Job: axle and brake drum for a prosthetic knee, 1,000 a year.

Measure from the middle of its length. A bronze lining of 20 mm bore covers 9 mm to each side. It swings round the drum through 150 degrees in use, and grips it when the wearer's weight comes on. Two aluminium ears, from 9.6 to 15 mm on either side, carry the ends and must not let them turn. The outer ear is bored 20.00 mm and the inner one 19.92 mm. Each has a keyway for a 6 × 6 mm key, 5.4 mm long, both on the same line; a key's inner face lies 6.5 mm from the axis. Assembly is from the outer side, through ear, lining and ear. A cap is held on each end by an M5 screw that reaches 9.5 mm in.

It sees 1,226 N across the axis and 50 Nm of braking, with sweat and rain about.

A drum that bronze rubs on must be hard, and this one gets wet. Stainless 420 hardens and resists rust. The shaft is turned with stock and keywayed, then hardened and ground, drum and seats in one holding so that they run true.

The drum is 19.96 mm, which gives the lining 0.04 mm of running play. The same diameter runs on to the inner end and presses into the 19.92 mm ear. Only the outer seat steps up to 20.04 mm. The leading end therefore slides through the outer ear and the lining, and both seats tighten together at the end of the stroke.

A press fit alone is a poor guard against 50 Nm, so each end has a keyway, 5.98 mm wide for a tight key. Shared by two keys, the torque puts about 210 MPa on the shaft's flanks.

The cutter leaves each keyway a round end beyond the key. It runs in to 6.6 mm from the middle, and so lies 2.4 mm under the lining. Left sharp, its edges there would shave the bronze as the knee swings. They are therefore rounded to 0.3 mm and polished, and this is done after grinding, which would sharpen them again. The rounding ends 9.2 mm from the middle, past the lining but short of the key, so the key's flanks keep their full height.

A 5 mm hole for the cap screws' thread runs right through, and leaves 4 mm of steel under each key.

The part in CadQuery (millimetres):

```python
"""Knee shaft."""

import cadquery as cq

BREAK = 0.5  # edge chamfer
PLAY = 0.04  # running clearance, taken off the shaft
PRESS = 0.02  # a keyway is cut that much narrower than its key
SHAFT_D = 20
EAR_INNER = 9.6
EAR_OUTER = 15
SHAFT_HALF = EAR_OUTER
SHAFT_R = (SHAFT_D - PLAY) / 2
SEAT_PRESS = 0.04
OUTER_SEAT_R = (SHAFT_D + SEAT_PRESS) / 2
END_SCREW_D = 5
SHAFT_SECTION = [
    (END_SCREW_D / 2, -SHAFT_HALF), (SHAFT_R - BREAK, -SHAFT_HALF), (SHAFT_R, BREAK - SHAFT_HALF), (SHAFT_R, EAR_INNER - 0.3), (OUTER_SEAT_R, EAR_INNER),
    (OUTER_SEAT_R, SHAFT_HALF - 0.3), (OUTER_SEAT_R - 0.3, SHAFT_HALF), (END_SCREW_D / 2, SHAFT_HALF),
]
KEY = 6
KEY_LENGTH = EAR_OUTER - EAR_INNER
KEY_FLOOR = 6.5
KEYWAY = KEY - PRESS  # P9: the keys are tight in shaft and ears
KEYWAY_EDGE_R = 0.3  # on the round ends, which the lining swings over; polished after grinding
ROUNDED_HALF = 9.2  # the rounding ends past the lining and short of the keys


keyways = (
    cq.Workplane("YZ", origin=(KEY_FLOOR, 0, 0))
    .pushPoints([(0, SHAFT_HALF), (0, -SHAFT_HALF)])
    .slot2D(2 * KEY_LENGTH + KEYWAY, KEYWAY, 90)
    .extrude(KEY)
)
shaft = (
    cq.Workplane(cq.Plane((0, 0, 0), (-1, 0, 0), (0, 1, 0)))  # from behind, so that no seam crosses the keyways
    .polyline(SHAFT_SECTION)
    .close()
    .revolve(360, (0, 0), (0, 1))
    .cut(keyways)
)

# the middle, with the edges of the keyways' round ends rounded
middle = cq.Workplane("XY").cylinder(2 * ROUNDED_HALF, SHAFT_D)
upper_tip, lower_tip = [
    cq.selectors.NearestToPointSelector((SHAFT_R, 0, way * (EAR_INNER - KEYWAY / 2))) for way in (1, -1)
]
drum = shaft.intersect(middle).edges(upper_tip + lower_tip).fillet(KEYWAY_EDGE_R)

result = shaft.cut(middle).union(drum)
```
